- Twelve a year. The part joins the rear ends of two bed beams in a press frame and holds the lower front edge of a tower behind them.
- Beams: facing sides 530 mm apart and 132 mm high at the tie, whose underside is placed 15 mm above their lower edges.
- Tower: two upright plates, 25 mm thick, their outer faces 370 mm apart and centred. They meet the tie's rear face.
- The tower holds the tilt cylinder. At worst it puts 40 kN vertically and 20 kN horizontally into the tie, half at each plate.
- Two hose clamps hang from the underside, centred 124 mm either side of the middle. Each has two M6 screws 100 mm apart.
- Foam dust in the air. The frame is never dismantled.

The tower's plates meet the tie close to its ends, about 93 mm from the beams, so bending is small. Even with free ends, the two loads give 1.86 and 0.93 kN·m. A 120 × 120 × 8 tube has a section modulus of about 118,000 mm³, so the corner sees 24 MPa.

I choose a square tube because the load comes from two directions and twists the tie as well, and a closed section resists twist far better than an open one. Its rear face also gives the tower's plates a flat landing for their welds, 92 mm high between the rounded corners.

The piece is S355 hollow section, sawn to 530 mm. The hose clamps' four M6 holes go through the underside at 74 and 174 mm either side of the middle. The 8 mm wall holds the threads, and the same holes vent the tube while its ends are welded shut.

With its underside 15 mm above the beams' lower edges, the tie's top would stand 3 mm above the beams' sides, and the fillet along the top would have no face to lie on. I therefore ask the frame's designer to set the tie 9 mm lower, at half the height of the sides. That leaves 6 mm of face both above and below it, enough for fillets with 5.6 mm legs, 0.7 of the tube's wall. The hose clamps and their hoses come down with it.

The part in CadQuery (millimetres):

```python
"""Bed tie, along z about its middle; x points rearward and y up. Its middle is to lie at half the height of the beams' sides."""

import cadquery as cq

BEAM_Y = 390  # from the tie's middle to the middle of each bed beam
SIDES = (-1, 1)  # near, far
TUBE_R = 14
BEAM_W = 250
TIE = 120
TIE_WALL = 8
BED_TIE_L = 2 * BEAM_Y - BEAM_W
LANES = (92, 116, 136, 151)
LANE_SCREW = 50
LANE_Y = round(sum(LANES) / len(LANES))


def tube(w, h, length, wall, r=TUBE_R):
    bore = cq.Workplane().box(w - 2 * wall, h - 2 * wall, length).edges("|Z").fillet(r - wall)
    return cq.Workplane().box(w, h, length).edges("|Z").fillet(r).cut(bore)


BED_TIE_TAPS = [side * LANE_Y + end * LANE_SCREW for side in SIDES for end in SIDES]

tie = (
    tube(TIE, TIE, BED_TIE_L, TIE_WALL)
    .copyWorkplane(cq.Workplane("XZ", origin=(0, -TIE / 2, 0)))
    .pushPoints([(0, y) for y in BED_TIE_TAPS])
    .hole(6, TIE_WALL)
)

result = tie
```
